Two of these legs carry the finger guard of a 40 mm fan, 400,000 a year in all. The fan's four 3.9 mm screws, with 7.4 mm heads, stand at the corners of a 32 mm square about its axis, and each leg joins two neighbouring corners; the guard's two rings, of 1.3 mm steel wire and 30.4 and 16.8 mm in mean diameter, are held by the legs alone, with their wire's centre 1.8 mm ahead of the mounting face. The legs have to cross both rings on the outside, let the air through and bear a hand's push.

Wire blocks little air and welds directly to the rings, so the leg is mild steel wire of the same 1.3 mm, bent in one piece and nickel plated after welding.

Each end is an eye wrapped through 280°, with 4.1 mm inside for the 3.9 screw and 6.7 outside, under the 7.4 head. The fan's own screws thus hold the guard. From the eyes the wire rises 2.4 mm and reaches its height just outside the larger ring. There it touches the front of both rings, which resistance welding at the crossings needs.

In plan the leg is a V that turns near the fan's axis with a radius of 4. A second leg, turned half round, fills the other two corners without touching the first.

CAD program (CadQuery, mm):

```python
"""Guard leg."""

import math

import cadquery as cq

FAN_PITCH = 32
WIRE, WIRE_BEND, RINGS, EYE_R, EYE_WRAP, GUARD_RISE = 1.3, 1.5, (30.4, 16.8), 2.7, 280, 2.4


def guard_leg_path():
    """Middle line of a guard leg, about the fan's axis, from eye to eye; z is up from the eyes."""
    out, side = cq.Vector(1, 1, 0).normalized(), cq.Vector(-1, 1, 0).normalized()
    centre = cq.Vector(FAN_PITCH / 2, FAN_PITCH / 2, 0)
    start, lift = centre - side * EYE_R, cq.Vector(0, 0, GUARD_RISE)
    half = [start, start - out * 3.8, out * (RINGS[0] / 2 + 1.3) + lift]
    other = [cq.Vector(p.x, -p.y, p.z) for p in reversed(half)]
    points = [*half, lift, *other]

    # the eye, from its free end to the leg
    eye = []
    for angle in (EYE_WRAP - 45, EYE_WRAP / 2 - 45, -45):
        a = math.radians(angle)
        eye.append(centre + cq.Vector(math.cos(a), math.sin(a), 0) * EYE_R)
    edges = [cq.Edge.makeThreePointArc(*eye)]

    # straight runs with a bend at each corner
    last = start
    radii = [WIRE_BEND, WIRE_BEND, 4, WIRE_BEND, WIRE_BEND]
    for before, corner, after, radius in zip(points, points[1:], points[2:], radii):
        back, ahead = (before - corner).normalized(), (after - corner).normalized()
        half_angle = back.getAngle(ahead) / 2
        setback = radius / math.tan(half_angle)
        bend_start, bend_end = corner + back * setback, corner + ahead * setback
        middle = corner + (back + ahead).normalized() * (radius / math.sin(half_angle) - radius)
        edges.append(cq.Edge.makeLine(last, bend_start))
        edges.append(cq.Edge.makeThreePointArc(bend_start, middle, bend_end))
        last = bend_end
    edges.append(cq.Edge.makeLine(last, points[-1]))

    edges.append(cq.Edge.makeThreePointArc(*[cq.Vector(p.x, -p.y, p.z) for p in reversed(eye)]))
    return edges


path = guard_leg_path()
leg = (
    cq.Workplane(cq.Plane(origin=path[0].startPoint(), normal=path[0].tangentAt(0)))
    .circle(WIRE / 2)
    .sweep(cq.Wire.assembleEdges(path))
)

result = leg
```
